Sixteen soil discs on a planter each turn at about 70 rpm on a sealed double-row ball bearing, 47 mm across and 20.6 mm wide, and this part joins disc and bearing; 3,200 are needed a year. The disc is 4 mm thick with a 54 mm centre hole and four 9 mm holes on a 74 mm circle. An M20 bolt holds the bearing's inner ring; its fixed head, 35 mm over the corners, stands on the disc's side. Soil pushes on the disc's rim, 200 mm out, with about 1 kN, and outward, as the disc's hollow side faces the hub. Worn discs are changed in the field, from the outer side only.

The part is round and small, and with 3,200 a year it suits bar work on a lathe. S235 will do: the wall round the bearing is 7.5 mm thick.

The bearing is pressed into a 46.96 mm bore from the back, up to a shoulder. Beyond the shoulder the opening is 41 mm, which leaves 3 mm round the bolt's head, since the hub turns and the head doesn't.

A snap ring, 47 x 1.75 mm, sits right behind the bearing. Without it, only the press fit would keep the hub on its bearing: the soil pushes the disc outward, and the shoulder holds only against a push inward. The soil also rocks the hub with 1 kN x 0.2 m = 200 N m on a seat 20.6 mm long, so the hub could creep off, and the disc with it. The ring is bought, one to a hub, and goes in after the bearing. Its groove is 49.5 mm across and 1.85 mm wide, and the 1 kN presses the groove's 192 mm2 of wall with only 5 N/mm2. To hold it, the hub reaches 6 mm past the bearing at the back, where 16 mm are free, so 10 mm remain. Bore and groove are kept free of paint: 0.06 mm on each wall of the groove would leave 1.73 mm, too little for the ring.

A 53.5 mm spigot centres the disc. It is 5 mm high, so it reaches right through the 4 mm sheet and keeps side loads off the bolts. At 54 mm it would have no play in the disc's 54 mm hole, and paint would make it tight; at 53.5 mm it has 0.5 mm. Coats of 0.06 mm on spigot and hole take up 4 x 0.06 = 0.24 mm of that, which leaves 0.26 mm of play, and the spigot still bears before the bolts do in their 9 mm holes. The disc rests on a flange 92 mm across and 8 mm thick. Its four holes are tapped M8, so a worn disc comes off from outside with one spanner and no nuts behind it.

Behind the flange the body shrinks to 62 mm. The threads then run out into the open, where dirt can be pushed through.

The part in build123d (millimetres):

```python
"""Disc hub."""

import math
from functools import cache
from build123d import *

PRESS = 0.04
S235 = "mild steel S235"
BLACK = "#1d1f1e paint"


def polar(r, angle, centre=(0, 0)):
    return centre[0] + r * math.cos(math.radians(angle)), centre[1] + r * math.sin(math.radians(angle))


def circle_of(count, across, start=0):
    return [polar(across / 2, start + 360 * k / count) for k in range(count)]


def path(corners, closed=False):
    """Lines through corners (x, y) or (x, y, r): r rounds the corner, a negative r chamfers it."""
    spots, edges, start = [Vector(c[0], c[1]) for c in corners], [], None
    for k, here in enumerate(spots):
        r, a, b = corners[k][2] if len(corners[k]) > 2 else 0, here, here
        if r:
            u, v = (spots[k - 1] - here).normalized(), (spots[(k + 1) % len(spots)] - here).normalized()
            half = math.radians(u.get_angle(v)) / 2
            a, b = (here + w * (r / math.tan(half) if r > 0 else -r) for w in (u, v))
        if start is None:
            start = a
        elif (a - last).length > 1e-6:
            edges.append(Edge.make_line(last, a))
        if r > 0:
            edges.append(Edge.make_three_point_arc(a, here + (u + v).normalized() * (r / math.sin(half) - r), b))
        elif r:
            edges.append(Edge.make_line(a, b))
        last = b
    if closed and (start - last).length > 1e-6:
        edges.append(Edge.make_line(last, start))
    return Wire(edges)


def outline(*corners):
    face = Face(path(corners, closed=True))
    return face if face.normal_at().Z > 0 else -face


def half_section(*corners):
    """Half the section of a round piece, from corners (diameter, z) or (diameter, z, r), ready to revolve about Z."""
    return Plane.XZ * outline(*[(c[0] / 2, *c[1:]) for c in corners])


def level(plane):
    return plane if isinstance(plane, Plane) else Plane.XY.offset(plane)


def holes(plane, spots, d, depth):
    """Holes that go down from a plane (or a height) of the part that is being built."""
    add([level(plane) * Pos(x, y, -depth) * Solid.make_cylinder(d / 2, depth) for x, y in spots], mode=Mode.SUBTRACT)


def turn(*corners, mode=Mode.ADD):
    revolve(half_section(*corners), Axis.Z, mode=mode)


MADE = {}


def made(name, material, finish):
    """Enters the function below as a piece that the shop makes."""
    MADE[name] = material, finish
    return cache


BEARINGS = {  # what it is, bore, outside, width, the outer ring's flange (across, from, to) or a taper's outer ring width
    "6207": ("ball bearing 6207 2RS NR with snap ring", 35, 72, 17, (78.6, 14, 15.7)),
    "NUP207": ("roller bearing NUP 207 with snap ring", 35, 72, 17, (78.6, 14, 15.7)),
    "NUP310": ("roller bearing NUP 310 with snap ring", 50, 110, 27, (116.6, 23.7, 26.2)),
    "6306": ("ball bearing 6306 2RS", 30, 72, 19, None),
    "6006": ("ball bearing 6006 2RS", 30, 55, 13, None),
    "3204": ("double-row ball bearing 3204 2RS", 20, 47, 20.6, None),
    "cartridge": ("sealed double taper roller bearing with flange and locking groove", 35, 72, 104, (82, 100, 104)),
    "30210": ("taper roller bearing 30210", 50, 90, 21.75, 17),
    "30212": ("taper roller bearing 30212", 60, 110, 23.75, 19),
    "30214": ("taper roller bearing 30214", 70, 125, 26.25, 21),
    "30216": ("taper roller bearing 30216", 80, 140, 28.25, 22)}
WHEEL_BEARING = BEARINGS["3204"]
DISC_BOLTS = circle_of(4, 74, 45)
HUB_FACE = WHEEL_BEARING[3] + 2
SPIGOT_D = 53.5  # leaves room for paint in the disc's 54 hole
HUB_BACK, RING_GROOVE = -6, (49.5, 1.85)  # the groove, across and wide, takes a 47 x 1.75 snap ring; it stays free of paint


def bearing_hub(*outside):
    """z runs from the bearing's back toward the disc; the hub reaches further back, to hold the snap ring. The spigot centres the disc."""
    _, _, bore, w, _ = WHEEL_BEARING
    groove, wide = RING_GROOVE
    turn((bore - PRESS, HUB_BACK, -0.5), *outside, (SPIGOT_D, HUB_FACE), (SPIGOT_D, w + 7, -0.5), (41, w + 7), (41, w), (bore - PRESS, w),
         (bore - PRESS, 0), (groove, 0), (groove, -wide), (bore - PRESS, -wide))


@made("Disc hub", S235, BLACK)
def make_disc_hub():
    with BuildPart() as hub:
        bearing_hub((62, HUB_BACK, -1), (62, HUB_FACE - 8), (92, HUB_FACE - 8, -1), (92, HUB_FACE, -1))
        holes(HUB_FACE, DISC_BOLTS, 8, 8)
    return hub.part


result = make_disc_hub()
```
